Along the front of each brush hood hangs a blade, rubber or bristle, that keeps the spray in. The hood is only 1.2 mm aluminium and would buckle at the blade's screws. We want a small stiffener behind it, at four places on each of two hoods: 1,600 a year.

The lower screw is the datum. It is an M4 through a 3 mm clamp strip, the 3 mm blade and the hood. A second M4 hole in the hood lies 44 mm above. The hood's face is flat from 57 above the datum to 9 below, where the sheet folds inward with a 1.2 mm inside radius. Bristles turn 36 mm behind the face.

A push of 100 N on the blade's edge, 55 mm below the datum, is shared by the four. The place is always wet.

Each hanger gets 25 N, 55 mm below its lower screw. If the blade were rigid and the hood gave no help, that would be 1,375 N mm at the hole.

A strip 16 mm wide and 2 thick has 11.5 mm left beside the 4.5 mm hole, so the stress is 1,375 / (11.5 × 2² / 6) = 180 MPa. Stainless 304 yields at about 210. At 1.5 mm thick it would see 320 and bend.

It runs 6 mm past each hole, 56 mm in all, and its lower end stops 0.6 mm short of the hood's bend, so it lies flat. The corners are rounded by 3 mm.

Being stainless, it needs no coat, which would crack under the screws. I cut it by laser and tumble the edges.

CAD program (build123d, mm):

```python
"""Skirt hanger. y runs up the hood from 7 mm above the lower screw, and the face at z = 0 lies against the hood."""

from build123d import *

CLEAR = {3: 3.4, 4: 4.5, 5: 5.5, 6: 6.6, 8: 8.5, 10: 10.5}  # clearance holes
HANGER_W = 16
HANGER_T = 2
HANGER_HIGH = 37
HANGER_LOW = -7
UNDER = (Align.CENTER, Align.CENTER, Align.MAX)
CUT = Mode.SUBTRACT


def drill(places, d, depth=None):
    """Holes down each place's z axis; through the piece if no depth is given."""
    with Locations(*places):
        Cylinder(d / 2, depth, align=UNDER, mode=CUT) if depth else Hole(d / 2)


def rounded(size, radius, z, height, centre=(0, 0), mode=Mode.ADD):
    with BuildSketch(Plane.XY.offset(z)) as sketch:
        with Locations(centre):
            RectangleRounded(*size[:2], radius)
    extrude(sketch.sketch, height, mode=mode)


with BuildPart() as hanger:
    rounded((HANGER_W, HANGER_HIGH - HANGER_LOW + 12), 3, 0, -HANGER_T, (0, (HANGER_HIGH + HANGER_LOW) / 2))
    drill([(0, HANGER_HIGH), (0, HANGER_LOW)], CLEAR[4])

result = hanger.part
```
